- Job: one half of a 4,300 mm track that carries a robot's column. A twin, turned end for end, butts against it at 2,150 mm.
- Datum: centre of the underside at the outer end.
- Two 20 mm wide rails lie 160 apart, 100 above the datum. Their M5 x 20 screws sit at 60 pitch, the first at 20, and enter by 11 mm.
- An end plate takes four M8 screws at 48 either side, 22 and 72 up.
- A 50 mm drive belt runs out at 94 to 100 up, with 76 mm wide clamp plates down to 87. It returns at 32 to 39.
- Seats support it at 85, 675, 1,265, 1,855 and the joint. Clamp toes reach 4 mm into each side, with their undersides 6 up.
- A 6 mm pin stands on the centre line, 12 from the joint.
- Switch flags and cables must be movable along the sides.
- Load: 6 kN down or 5 kN up at a rail block, and 1,900 N lengthwise.
- Dry hall; two a year.

Two pieces a year do not pay for a die, so I use a module maker's 200 x 100 mm stock profile in 6063-T6, sawn to 2,150 mm.

The rail seats are milled after sawing, each with a 4 mm wide, 2.5 mm high shoulder that sets the rail straight. Solid ribs 11 mm deep lie under the rails and give the M5 screws their full thread. A straight 2.5 mm wall behind the side slots carries the load from each rib to a solid foot.

The belt runs out in a groove 80 wide and 15 deep, which leaves 2 mm around the clamp plates. It returns through the closed middle chamber. Grooves 5 mm deep near the foot take the clamps, and two T-slots on each side take flags.

The pin's hole passes through the 2.5 mm floor. If one pin took all 1,900 N, it would press with 1,900 / (6 x 2.5) = 127 MPa. The screw ports are tapped M8 at the outer end only.

The model, in build123d:

```python
"""X beam."""

import math
from types import SimpleNamespace as Sizes
from build123d import *

UP, DOWN, RIGHT, LEFT, BACK, FRONT = (0, 0, 1), (0, 0, -1), (1, 0, 0), (-1, 0, 0), (0, 1, 0), (0, -1, 0)
ORIGIN, BOTH = (0, 0, 0), (-1, 1)
PITCH = {2.5: 0.45, 3: 0.5, 4: 0.7, 5: 0.8, 6: 1, 8: 1.25, 9.728: 0.907, 10: 1.5, 12: 1.5, 16: 2, 17: 1}  # 12: cable glands; 17: motor plugs
PIN_FLOAT = {3: 0.3, 4: 1, 6: 1}  # of a pair of dowels, the second stands in a slot with this much room towards the first and away from it
SLOT_6 = Sizes(mouth=6.2, lip=3, deep=9.2, room=11.6, screw=5, nut_l=17, nut_w=10.6, nut_t=5, edge=3.2, neck=5.9, rib=0.9, end=6, ball=3)
SLOT_8 = Sizes(mouth=8.2, lip=4.5, deep=12.2, room=14.6, screw=8, nut_l=22, nut_w=13.5, nut_t=6.4, edge=4, neck=7.8, rib=1.2, end=8, ball=3.5)
RAIL_PITCH = 60
RAIL_15 = Sizes(width=15, height=15, waist=11, screw=4, hole=4.5, head=7.5, sink=5.3, top=28, gap=4.3, block_w=34, block_l=61.4, steel_l=39.4,
                along=26, across=26, deep=5, grip=8, kg_m=1.45, grams=180, kn=11.4)
RAIL_20 = Sizes(width=20, height=17.5, waist=14.6, screw=5, hole=6, head=9.5, sink=8.5, top=30, gap=4.6, block_w=44, block_l=77.5, steel_l=50.5,
                along=36, across=32, deep=6, grip=11, kg_m=2.21, grams=300, kn=17.8)
HTD_5M = Sizes(pitch=5, teeth=20, back=1.17, land=0.57, depth=1.95, root=3.5, tip=1.7, rib=1.4, flange=37, g_m_mm=4.1)
HTD_8M = Sizes(pitch=8, teeth=25, back=1.55, land=0.68, depth=3.2, root=5.6, tip=2.8, rib=2.2, flange=70, g_m_mm=6.3)
FRAME_60 = Sizes(square=60, pilot=50, circle=70, shaft=14, shaft_l=30, screw=5, flange=8, screw_l=16)  # servo flanges
FRAME_80 = Sizes(square=80, pilot=70, circle=90, shaft=19, shaft_l=35, screw=6, flange=10, screw_l=20)
SMALL_FACE = Sizes(pilot=40, circle=52, screw=5, engaged=8, shaft=14, shaft_l=35)  # output faces of size 60 and size 90 planetary gearboxes
LARGE_FACE = Sizes(pilot=68, circle=80, screw=6, engaged=10, shaft=22, shaft_l=46)
SMALL_COUPLING = Sizes(d=32, hub=20, star=10, screw=4, screw_l=12, screw_x=10.5, grip=4, holds=17)  # jaw couplings with slit hubs; holds: N m on the shaft
LARGE_COUPLING = Sizes(d=56, hub=30, star=18, screw=6, screw_l=20, screw_x=20, grip=7, holds=90)
BED_TOP = 365
SEAT_T = 8
SHIM_T = 2
COVER_T = 4
COLLAR_L = 7
TAKE_UP = 3
NOTCH_Z, NOTCH_H, NOTCH_D = 6, 11, 5  # the groove that the beam clamps reach into
BEAM_PIN = 6
SHOULDER_W = 4
SHOULDER_H = 2.5
FLAG_FACE = 12
FLAG_AT = 105
CAM_T = 6
SWITCH_L = 60
SWITCH_H = 48
SWITCH_REACH = 53
SWITCH_GAP = 3
SWITCH_SOCKET = (SWITCH_L / 2, -10, SWITCH_H / 2)
HEAVY = dict(height=100, wall=2.5, port=16, rail=RAIL_20, belt=HTD_8M, axis=66, groove_d=15, side_slots=(40, 75), back_slot=SLOT_8, ports=(22, 72),
             plate_t=15, plate_screw=8, plate_screw_l=25, cheek_screw=6, cheek_screw_l=40, dowel=6, bearing=6005, stub=22, pulley_key=32,
             housing=80, housing_l=60, housing_bore=64, foot_l=128, foot_t=10, foot_screws=(112, 56), coupling=LARGE_COUPLING, hub_gap=10,
             face=LARGE_FACE, frame=FRAME_80, ratio=10, watts=750, torque=2.4,
             grip_l=56, grip_h=36, grip_t=7, grip_screw=6, grip_screw_l=35, pull=8, pull_l=80, stop=6, stop_l=25, stop_y=11, boss_l=24)
LIGHT = dict(height=60, wall=3, port=11, rail=RAIL_15, belt=HTD_5M, axis=42, groove_d=11, side_slots=(30,), back_slot=SLOT_6, ports=(10, 40),
             plate_t=10, plate_screw=5, plate_screw_l=16, cheek_screw=4, cheek_screw_l=30, dowel=4, bearing=6001, stub=10, pulley_key=16,
             housing=56, housing_l=56, housing_bore=40, foot_l=88, foot_t=8, foot_screws=(76, 32), coupling=SMALL_COUPLING, hub_gap=7,
             face=SMALL_FACE, frame=FRAME_60, ratio=5, watts=400, torque=1.27,
             grip_l=35, grip_h=32.5, grip_t=5, grip_screw=3, grip_screw_l=30, pull=5, pull_l=55, stop=3, stop_l=16, stop_y=6, boss_l=20)


def slide(**sizes):
    """A slide's sizes, with those that follow from them."""
    s = Sizes(**sizes)
    s.radius = s.belt.pitch * s.belt.teeth / math.tau
    s.tips = s.radius - s.belt.land - s.belt.depth
    s.cheek_t = (s.head_w - s.hood_w) / 2
    s.pulley_w = s.hood_w - 2 * COLLAR_L
    s.drive_x, s.idler_x = -s.plate_t - s.head_l / 2, s.length + s.plate_t + s.tail_l / 2
    s.loop = 2 * (s.idler_x - s.drive_x) + math.tau * s.radius
    s.under, s.seat = s.height + SHOULDER_H + 0.5, s.height + s.rail.top
    s.block_x = round((s.car_l - s.rail.block_l) / 2 - 2)
    s.boss_x = s.car_l / 2 - s.grip_l - s.pull - s.belt.pitch - 2 * TAKE_UP
    s.grip_z, s.pull_z = s.axis + s.tips, s.under + s.pull
    s.hub_z = s.head_w / 2 + s.housing_l - s.hub_gap - 2 * s.coupling.hub - s.coupling.star
    s.switch_z = s.side_slots[0] + FLAG_FACE + CAM_T + SWITCH_GAP + SWITCH_REACH
    end = s.car_l / 2 + COVER_T + s.buffer.length
    s.range = [end - s.car_x, s.length - end - s.car_x]
    s.gearbox.face, s.gearbox.frame, s.gearbox.ratio = s.face, s.frame, s.ratio
    s.motor.frame, s.motor.watts, s.motor.torque = s.frame, s.watts, s.torque
    return s


TRAVEL = slide(name="X", length=4300, lengths=2, width=200, gauge=160, belt_w=50, groove_w=80, back_slots=(), head_l=140, tail_l=140, head_w=166, head_h=135,
               hood_w=70, hood_back=12, edge=12, rounding=0, car_l=392, car_w=230, car_top=158, car_x=745, switch_x=70, flag_side=1,
               peak=1900, grip_w=76, plate_h=135, buffer=Sizes(d=34, base=26, length=30, stroke=14, joules=87, stud=6, stud_l=10, y=48, z=122),
               gearbox=Sizes(body=100, round=True, body_l=78, adapter=90, adapter_l=30, grams=3600),
               motor=Sizes(body_l=140, cap=60, cap_l=34, ribs=1, brake=0, grams=2700), **HEAVY)
LIFT = slide(name="Z", length=1780, lengths=1, width=160, gauge=114, belt_w=30, groove_w=60, back_slots=(-55, 55), head_l=150, tail_l=86, head_w=160, head_h=120,
             hood_w=54, hood_back=25, edge=9, rounding=10, car_l=272, car_w=176, car_top=150, car_x=1160, switch_x=0, flag_side=-1,
             peak=1300, grip_w=56, plate_h=130, buffer=Sizes(d=28, base=21, length=26, stroke=12, joules=46, stud=6, stud_l=10, y=29, z=118),
             gearbox=Sizes(body=80, round=False, body_l=66, adapter=84, adapter_l=30, grams=3000),
             motor=Sizes(body_l=122, cap=60, cap_l=32, ribs=5, brake=3.2, grams=3100), **HEAVY)
REACH = slide(name="Y", length=1770, lengths=1, width=100, gauge=72, belt_w=16, groove_w=38, back_slots=(0,), head_l=90, tail_l=56, head_w=94, head_h=78,
              hood_w=36, hood_back=10, edge=7.5, rounding=0, car_l=252, car_w=114, car_top=102, car_x=200, switch_x=0, flag_side=1,
              peak=480, grip_w=30, plate_h=82, buffer=Sizes(d=21, base=16, length=18, stroke=9, joules=16, stud=5, stud_l=8, y=15.5, z=73),
              gearbox=Sizes(body=60, round=False, body_l=48, adapter=62, adapter_l=24, grams=1000),
              motor=Sizes(body_l=86, cap=48, cap_l=34, ribs=1, brake=0, grams=1300), **LIGHT)
X_START, X_BACK = TRAVEL.head_l + TRAVEL.plate_t, BED_TOP + SEAT_T + SHIM_T
JOINT_PINS = 24
COLUMN_FOOT_T = 15
FOOT_SHIM_T = 1
WELD_ROOM = 5  # under the Z slide, for the fillet at the mast's foot
COLUMN_Z = X_BACK + TRAVEL.car_top + FOOT_SHIM_T + COLUMN_FOOT_T
MAST_FRONT = 820
Z_START = COLUMN_Z + WELD_ROOM + LIFT.tail_l + LIFT.plate_t + LIFT.length
ARM_Z = Z_START - LIFT.car_x
SUPPORT_T = 15
ARM_PINS = [(-140, 35), (140, 35)]
Y_START, Y_BACK = -1010, MAST_FRONT - LIFT.car_top - SUPPORT_T
BRACKET_T = 10


def boss(points, way, d, length, mode=Mode.ADD):
    with Locations(*[Plane(origin=p, z_dir=way) for p in points]):
        Cylinder(d / 2, length, align=(Align.CENTER, Align.CENTER, Align.MIN), mode=mode)


def drill(points, way, d, depth):
    boss(points, way, d, depth, Mode.SUBTRACT)


def tap_drill(m):
    return round(m - PITCH[m] + 0.01, 1)


def tap(points, way, m, engaged):
    """Blind threads, with room under the screw's tip for the tap's lead."""
    drill(points, way, m, engaged + math.ceil(3.5 * PITCH[m]))


def locating_holes(pins, way, d, depth):
    """For two dowels: a reamed hole places the piece, and a slot that points at the hole clocks it."""
    hole, slot = [Vector(p) for p in pins]
    drill([hole], way, d, depth)
    with BuildSketch(Plane(origin=slot, x_dir=slot - hole, z_dir=way)) as shape:
        SlotOverall(d + 2 * PIN_FLOAT[d], d)
    extrude(shape.sketch, depth, mode=Mode.SUBTRACT)


def grid(dx, dy, z=0, x=0, y=0):
    return sorted({(x + i * dx / 2, y + j * dy / 2, z) for i in BOTH for j in BOTH})


def level(points, z, x=0, y=0):
    return [(p[0] + x, p[1] + y, z) for p in points]


def t_slot(slot):
    """A T-slot that opens at the origin and runs in along +y."""
    wide = slot.lip + slot.edge + 0.3
    half = [(slot.mouth / 2, 0), (slot.mouth / 2, slot.lip), (slot.room / 2, slot.lip), (slot.room / 2, wide), (slot.mouth / 2 + 0.5, slot.deep)]
    Polygon(*half, *[(-x, y) for x, y in reversed(half)], align=None, mode=Mode.SUBTRACT)


def rail_holes(s):
    count = (s.length - 20) // RAIL_PITCH + 1
    return [s.length / 2 + (k - (count - 1) / 2) * RAIL_PITCH for k in range(count)]


def port_holes(s):
    """The beam's screw ports, across and up."""
    return [(side * (s.groove_w + s.port) / 2, z) for side in BOTH for z in s.ports]


def beam_section(s, stock=0):
    """A module maker's stock profile, bought by the metre. As extruded, it has stock on the rails' seats and shoulders."""
    half, web, floor = s.width / 2, s.groove_w / 2, s.height - s.groove_d
    foot = (SLOT_6.deep if s is TRAVEL else NOTCH_D) + s.wall
    with BuildSketch() as chambers:
        with Locations((0, floor / 2)):
            Rectangle(s.groove_w, floor - 2 * s.wall)  # the belt returns through this one
        for side in BOTH:
            with Locations((side * (half + web) / 2, s.height / 2)):
                Rectangle(half - web - 2 * s.wall, s.height - 2 * s.wall)
            with Locations((side * half, s.height)):  # the rib under the rail
                Rectangle(s.width - s.gauge + s.rail.width, 4 * s.rail.screw + 2, mode=Mode.SUBTRACT)
            with Locations((side * half, 0)):
                Rectangle(2 * foot, 2 * (NOTCH_Z + NOTCH_H + s.wall + 2), mode=Mode.SUBTRACT)
            if s is TRAVEL:  # a straight wall behind the side slots carries the column from the rib down to the foot
                with Locations((side * (half - foot + s.wall / 2), s.height / 2)):
                    Rectangle(s.wall, s.height, mode=Mode.SUBTRACT)
            with Locations(*[(side * half, z) for z in s.side_slots]):
                Rectangle(2 * (SLOT_6.deep + s.wall), SLOT_6.room + 2 * s.wall, mode=Mode.SUBTRACT)
        for y in s.back_slots:
            with Locations((y, 0)):
                Rectangle(s.back_slot.room + 2 * s.wall, 2 * (s.back_slot.deep + s.wall), mode=Mode.SUBTRACT)
        with Locations(*port_holes(s)):
            Circle(s.port / 2, mode=Mode.SUBTRACT)
    with BuildSketch(Plane.YZ) as section:
        with Locations((0, s.height / 2)):
            RectangleRounded(s.width, s.height, 2)
        with Locations((0, s.height)):
            Rectangle(s.groove_w, 2 * s.groove_d, mode=Mode.SUBTRACT)
        with Locations(*[(side * half, NOTCH_Z + NOTCH_H / 2) for side in BOTH]):
            Rectangle(2 * NOTCH_D, NOTCH_H, mode=Mode.SUBTRACT)
        with Locations(*[Location((side * half, z), side * 90) for side in BOTH for z in s.side_slots]):
            t_slot(SLOT_6)
        for y in s.back_slots:
            with Locations((y, 0)):
                t_slot(s.back_slot)
        add(chambers.sketch, mode=Mode.SUBTRACT)
        with Locations(*port_holes(s)):
            Circle(tap_drill(s.plate_screw) / 2, mode=Mode.SUBTRACT)
        with Locations(*grid(s.gauge + s.rail.width + SHOULDER_W - stock, 0, y=s.height + SHOULDER_H / 2)):
            Rectangle(SHOULDER_W + stock, SHOULDER_H)
        if stock:
            with Locations(*grid(s.gauge, 0, y=s.height + stock / 2)):
                Rectangle(s.rail.width, stock)
    return section.sketch


def beam_pins(s):
    """The dowels in a beam's back; the first takes the drive's reaction."""
    return {"X": [((s.length - JOINT_PINS) / 2, 0)], "Y": [(x - Y_START, y) for x, y in ARM_PINS], "Z": []}[s.name]


def plate_grip(s):
    return s.plate_t - s.plate_screw - 1


def frame(origin=ORIGIN, z=UP, x=None):
    return Plane(origin=origin, z_dir=z, x_dir=x).location


TRAVEL.place = frame((0, X_START, X_BACK), UP, BACK)
LIFT.place = frame((0, MAST_FRONT, Z_START), FRONT, DOWN)
REACH.place = frame((Y_START, Y_BACK, ARM_Z), FRONT, RIGHT)
for each in (TRAVEL, LIFT, REACH):
    outward, along = (0, each.flag_side, 0), (-each.flag_side, 0, 0)
    each.carriage = each.place * Pos(each.car_x, 0, 0)
    each.flags = [each.place * frame((x, each.flag_side * each.width / 2, each.side_slots[0]), outward, along) for x in (FLAG_AT + 2 * each.switch_x, each.length - FLAG_AT)]
    each.switch = each.carriage * frame((each.switch_x, each.flag_side * each.car_w / 2 + BRACKET_T * (each is REACH), each.switch_z), outward, along)
    each.socket = each.switch * frame(SWITCH_SOCKET, RIGHT)
    each.head = each.place * frame((each.drive_x, 0, each.axis), BACK, LEFT)
    each.tail = each.place * frame((each.idler_x, 0, each.axis), FRONT, RIGHT)
    each.gearbox.place = each.head * Pos(0, 0, each.head_w / 2 + each.housing_l)
    each.motor.place = each.gearbox.place * Pos(0, 0, each.gearbox.body_l + each.gearbox.adapter_l)
    each.size, each.pulley, each.idler = "Small" if each is REACH else "Large", f"{each.name} pulley", f"{each.name} idler"
s = TRAVEL

length = s.length / s.lengths
with BuildPart() as beam:
    extrude(beam_section(s), length, RIGHT)
    drill([p for x in rail_holes(s) if x < length for p in grid(0, s.gauge, s.height, x)], DOWN, s.rail.screw, 2 * s.rail.screw + 1)
    for x, way in ((0, RIGHT), (s.length, LEFT)):
        if x <= length:
            tap([(x, y, z) for y, z in port_holes(s)], way, s.plate_screw, s.plate_screw_l - plate_grip(s))
    if s is TRAVEL:
        drill(level(beam_pins(s), 0), UP, BEAM_PIN, s.wall)
    if s is REACH:
        locating_holes(level(beam_pins(s), 0), UP, BEAM_PIN, s.wall)

result = beam.part
```
